A loader's carrier lifts our frame by two bent lips, and the lips need backing so that they don't open. Design the rib; three go on each lip, 18,000 a year.

Datum is the centre line of the lip's bend. The lip is 6.35 mm plate. Its front face rises 14.35 mm ahead of the centre, goes over the crest at 14.35 mm outside radius, and runs 48 mm straight down to the rear, 32° from vertical. The frame's beam is a tube whose top lies 47.5 mm below the centre. Its rear face is in line with the lip's front face, and its upper corner has a 9.6 mm radius.

Each rib's share is 5.6 kN pushing the sloping part rearward and 3 kN upward. The rib is welded to lip and beam. It may reach 80 mm ahead of the centre, 60 mm behind and 60 mm above. It works outdoors.

The lip fails by unbending, so the rib straddles it from the outside, from the beam's top, over the crest and down the full 48 mm slope. It is a flat gusset of 6.35 mm S355, laser cut and tumbled, then welded and powder coated with the frame.

The throat has a radius of 14.95 mm. The rib lies against the lip's front face, and clears the top of the crest by 0.6 mm and the slope by 1.1 mm, so a bend that comes out slightly full doesn't hold it off. The weld bridges the gap. Above the crest 22 mm of plate remains.

Ahead of the lip the body is 16 mm wide, but 9.6 mm of that stands over the tube's rounded corner. A tapering toe therefore runs another 20 mm forward, and 26 mm of the foot rests on the flat. The upper corners are rounded, 22 mm in front and 12 mm behind. I estimate stresses of up to 200 MPa, to be tested.

The model, in CadQuery:

```python
"""Lip rib. Its throat follows the lip; the origin is the centre of the throat, 0.6 mm behind the centre line of the lip's bend. x points to the rear, y up."""

import math

import cadquery as cq

THIN = 6.35
RAIL_TOP, RAIL_H = 505, 113
RAIL_Z = RAIL_TOP - RAIL_H
TUBE_H = 63.5
LIP_R, LIP_BEND_Z = 8, 503  # the crest is a brake's bend
LIP_BEND = 148  # steep enough to hook behind the carrier's top edge
LIP_FLANGE = 48  # stays on the shoulder of the brake's die to the end of the bend
RIB_FRONT, RIB_REAR, RIB_TOP, RIB_FRONT_R, RIB_REAR_R = 16, 57, 540, 22, 12
RIB_GAP = 0.6  # a rib lies against the lip's front face, and clears the crest by this
RIB_TOE, RIB_TOE_H, RIB_TOE_TIP = 20, 14, 4  # the rib's foot on the upper beam


throat = LIP_R + THIN + RIB_GAP
front, rear = -throat - RIB_FRONT, -throat + RIB_REAR
foot, top = RAIL_Z + TUBE_H - LIP_BEND_Z, RIB_TOP - LIP_BEND_Z

end = math.radians(180 - LIP_BEND)
middle = math.radians(180 - LIP_BEND / 2)
crest = (throat * math.cos(end), throat * math.sin(end))
slope = (crest[0] + LIP_FLANGE * math.sin(end), crest[1] - LIP_FLANGE * math.cos(end))
tail = (rear, slope[1] + (rear - slope[0]) * math.tan(end))

rib = (
    cq.Workplane("XY")
    .moveTo(-throat, 0)
    .threePointArc((throat * math.cos(middle), throat * math.sin(middle)), crest)
    .lineTo(*slope)
    .lineTo(*tail)
    .lineTo(rear, top)
    .lineTo(front, top)
    .lineTo(front, foot + RIB_TOE_H)
    .lineTo(front - RIB_TOE, foot + RIB_TOE_TIP)
    .lineTo(front - RIB_TOE, foot)
    .lineTo(-throat, foot)
    .close()
    .extrude(THIN)
)
rib = rib.edges("|Z").edges(">Y").edges("<X").fillet(RIB_FRONT_R)
rib = rib.edges("|Z").edges(">Y").edges(">X").fillet(RIB_REAR_R)

result = rib
```
